Each restaurant's greeter robot carries the restaurant's name on its chest. The plate needs a flat face for the lettering, but it sits on a curved, gloss-painted shell.

The shell is an ellipsoid with an upright axis, 137.5 mm in radius and 205 mm in half-height. From its centre, the middle of the name lies 10 mm to the right and 102 mm up. There the shell leans back by 21°, and the face should lean with it. A ticket slot below and a sign above leave about 22 mm of height, measured along the slope; the slot is 120 mm wide, and the plate should not be wider.

It carries no load beyond daily wiping, and must leave no holes in the shell. Count on 60 a year, each with its own name.

A flat face on a double-curved shell means that the back has to take up the difference. I make the back an exact copy of the ellipsoid, so the plate can be glued over nearly its whole area without screws or filler.

The face is 90 x 22 mm with 1 mm corners and leans back by 21°. It stands about 2.5 mm off the shell at the thinnest place. Because the name sits 10 mm off centre, the shell falls away unevenly: the plate is about 7 mm thick at its left end and 15 mm at its right.

Milling that hollow would take a 3D pass on every piece, and a mould isn't worth it for 60. Sintered PA12 gives the curve directly. The plate is built with its hollow back up, then painted.

The part in FreeCAD (millimetres):

```python
"""Name plate, in its place on the robot: the origin is on the shell's axis, 177 mm below its centre; x points right, -y to the front, z up."""

import math

import FreeCAD as App
import Part
from FreeCAD import Vector

EGG_R, EGG_HALF, EGG_Z = 137.5, 205, 177
BADGE_Y, BADGE_Z, BADGE_LEAN = -122, 279, 21
PLATE_X, PLATE_W, PLATE_H = 10, 90, 22
BADGE = App.Placement(Vector(0, BADGE_Y, BADGE_Z), App.Rotation(Vector(1, 0, 0), 90 - BADGE_LEAN))


def egg():
    top = Vector(0, 0, EGG_Z + EGG_HALF)
    bottom = Vector(0, 0, EGG_Z - EGG_HALF)
    ellipse = Part.Ellipse(top, Vector(0, EGG_R, EGG_Z), Vector(0, 0, EGG_Z))
    outline = Part.Wire([ellipse.toShape(0, math.pi), Part.makeLine(bottom, top)])
    return Part.Face(outline).revolve(Vector(0, 0, 0), Vector(0, 0, 1), 360)


plate = Part.makeBox(PLATE_W, PLATE_H, PLATE_H, Vector(PLATE_X - PLATE_W / 2, -PLATE_H / 2, -PLATE_H))
corners = [e for e in plate.Edges if e.BoundBox.ZLength > PLATE_H / 2]
plate = plate.makeFillet(1, corners)
plate = plate.transformed(BADGE.toMatrix())
plate = plate.cut(egg())

result = plate
Part.show(result)
```
